Inside a robot's first joint a harness twists by 180° each way over 1.1 m. It must be held at both ends of that run so that only the run twists. We want the same piece at both ends.

- Seats: round holes, 66 mm across; one is 12 mm deep, the other 9 mm with a lip behind it.
- Leads to hold: one bundle of 32 mm, two leads of 14 mm, two of 6 mm. The bundle is one lead of 11 mm, three of 9 mm, five of 5 mm and an air hose of 8 mm, all loose. Between the ends they pass a 60 mm bore on the axis of the 9 mm deep seat; the other seat is in the connector box's wall, off that axis and square to it.
- The leads arrive with their plugs already fitted, and a plug doesn't go through its lead's hole.

One seat also keeps coolant out of a connector box. Grease and coolant mist are about. Two per robot, 80 a year.

A rubber disc that is squeezed into its hole can grip five leads at once and needs no screws. EPDM sheet is soft enough to close on them, but it swells in oil and grease, so it is the wrong rubber here. The disc is cut from NBR sheet instead, which is as soft and withstands both; its life here is to be tested. The disc and all its openings come from one laser cut, with no mould to pay for at 80 a year.

It is 68 mm across for the 66 mm hole, so pressing it in closes the rubber on the leads. At 8 mm thick it fits the shallower seat.

The bundle sits 12 mm off centre, the 14 mm pair opposite it and the 6 mm pair at the sides. All five then lie within 28 mm of the axis, inside the 60 mm bore, with at least 4 mm of rubber between holes.

From each hole a 1 mm slit runs out to the rim. A lead is laid in sideways with its plug on, and the seat then holds the slit shut.

The bundle's leads and hose fill only 434 of the 804 mm² of its hole. Through open gaps between them coolant would get into the connector box, and the inner ones wouldn't be gripped. So at both seats the gaps are filled with an oil-resistant sealant that sets to rubber, and the bundle is made up to a round 32 mm, before the disc goes on. To change one of its leads, the filling is cut open and made anew.

The part in build123d (millimetres):

```python
"""J1 cable clamp."""

from build123d import *

HARNESS_HOLE = 66
BUNDLE, BUNDLE_AT, BUSH, SLIT = 32, (12, 0), 8, 1  # the elbow's harness, its place in J1, and the slit rubber that grips it
TURRET_LEADS = [[(14, -14, -9), (14, -14, 9)], [(6, 0, -21), (6, 0, 21)]]  # power and encoder of J1 and J2: diameter, place in J1
ADD, CUT = Mode.ADD, Mode.SUBTRACT
ON_FLOOR = (Align.CENTER, Align.CENTER, Align.MIN)


def facing(origin, z, x):
    return Plane(origin=origin, x_dir=x, z_dir=z)


X = Vector(1, 0, 0)
Z = Vector(0, 0, 1)


def disc(d, z0, z1, on=Plane.XY, at=((0, 0),), mode=ADD, end=None):
    """Cylinders along the plane's z; with end, cones that have that diameter at z1."""
    with Locations(*[on.location * Pos(x, y, z0) for x, y in at]):
        Cone(d / 2, end / 2, z1 - z0, align=ON_FLOOR, mode=mode) if end else Cylinder(d / 2, z1 - z0, align=ON_FLOOR, mode=mode)


def block(x0, x1, y0, y1, z0, z1, on=Plane.XY, mode=ADD):
    with Locations(on.location * Pos((x0 + x1) / 2, (y0 + y1) / 2, z0)):
        Box(x1 - x0, y1 - y0, z1 - z0, align=ON_FLOOR, mode=mode)


d = HARNESS_HOLE + 2
leads = [(BUNDLE, *BUNDLE_AT), *TURRET_LEADS[0], *TURRET_LEADS[1]]  # the bundle is made up to a full round with sealant

with BuildPart() as bush:  # NBR sheet; EPDM would swell in grease
    disc(d, 0, BUSH)
    for lead, x, y in leads:
        disc(lead, 0, BUSH, at=[(x, y)], mode=CUT)
        block(0, d, -SLIT / 2, SLIT / 2, 0, BUSH, facing((x, y, 0), Z, (x, y, 0) if x or y else X), CUT)

result = bush.part
```
